This cap closes the back of a rover's wheel motor against sand and clamps the drive to a printed plastic eye of 72 mm outside and 56.6 mm bore. From the eye's face, the 56 mm motor stands out 2 mm and its 30 mm encoder 8 mm; four M4 screws, tightened to about 1,000 N each, pass through on a 64.5 mm circle at 45° to the cable exit, and reach the right depth in their threads if their heads sit 5 mm above the eye. Two leads, of 6 and 2.5 mm, leave sideways through a rubber block of 16.8 x 10.8 mm, 3 mm thick, lying against the eye 28.5 to 31.5 mm from the axis, which must be squeezed 0.4 mm a side; six caps are wanted in the year.

The plastic under the screws is the problem. An M4 head on a 4.5 mm hole bears on 23 mm², so 1,000 N gives about 44 MPa, and PETG would creep. A stiff metal ring spreads all four screws over roughly 1,180 mm² of eye, at about 3.4 MPa. So the cap is 6061, turned from a sawn disc.

It matches the eye at 72 mm and is 14 mm deep with a 2 mm floor. A short 56.6 mm recess takes the motor's end, and the 54 mm pocket behind it leaves 4 mm over the encoder.

The heads sit in four slots, 7.6 mm wide and open to the rim, on 5 mm of metal. An end mill cuts them from the outer face, and sand can fall out. The cable way is 16 x 10 mm, which squeezes the rubber by the amount asked. The cap is painted.

The part in CadQuery (millimetres):

```python
"""Wheel cap. z = 0 lies on the fork's eye. The cap is metal, so that it spreads its four screws over the whole of the printed eye."""

import cadquery as cq

BREAK = 0.5  # lead-in chamfer
CLEAR = {3: 3.4, 4: 4.5, 5: 5.5, 6: 6.6}  # clearance holes
SLEEVE_BORE = 56.6
FORK_W = 72
CAP_L = 14
CAP_FLANGE = 5
EYE_PCD = 64.5
CAP_POCKET_D, CAP_FLOOR, CAP_SLOT_W, CAP_WAY_W, CAP_WAY_H = 54, 2, 7.6, 16, 10


def half_section(outside, inside):
    """The section of a turned piece; both contours are (diameter, z) and run toward +z."""
    points = [(d / 2, z) for d, z in [*outside, *inside[::-1]]]
    return cq.Workplane("XZ").polyline(points).close()


CAP_DEPTH = CAP_L - CAP_FLOOR
CAP_CONTOURS = (
    [
        (FORK_W - 2 * BREAK, 0),
        (FORK_W, BREAK),
        (FORK_W, CAP_L - 1.2),
        (FORK_W - 2.4, CAP_L),
        (0, CAP_L),
    ],
    [
        (SLEEVE_BORE + 2 * BREAK, 0),
        (SLEEVE_BORE, BREAK),
        (SLEEVE_BORE, 2.6),
        (CAP_POCKET_D + 2 * BREAK, 2.6),
        (CAP_POCKET_D, 2.6 + BREAK),
        (CAP_POCKET_D, CAP_DEPTH),
        (0, CAP_DEPTH),
    ],
)

cap = half_section(*CAP_CONTOURS).revolve(360, (0, 0, 0), (0, 1, 0))

# Slots that run out through the rim, each 20 long between the centres of its half circles
cable_way = (
    cq.Workplane("XY")
    .center(CAP_POCKET_D / 2 - CAP_WAY_W / 2 - 1 + 10, 0)
    .slot2D(20 + CAP_WAY_W, CAP_WAY_W)
    .extrude(CAP_WAY_H)
)
screw_slots = (
    cq.Workplane("XY")
    .workplane(offset=CAP_FLANGE)
    .polarArray(EYE_PCD / 2 + 10, 45, 360, 4)
    .slot2D(20 + CAP_SLOT_W, CAP_SLOT_W)
    .extrude(CAP_L)
)
screw_holes = (
    cq.Workplane("XY")
    .polarArray(EYE_PCD / 2, 45, 360, 4)
    .circle(CLEAR[4] / 2)
    .extrude(CAP_FLANGE)
)

result = cap.cut(cable_way).cut(screw_slots).cut(screw_holes)
```
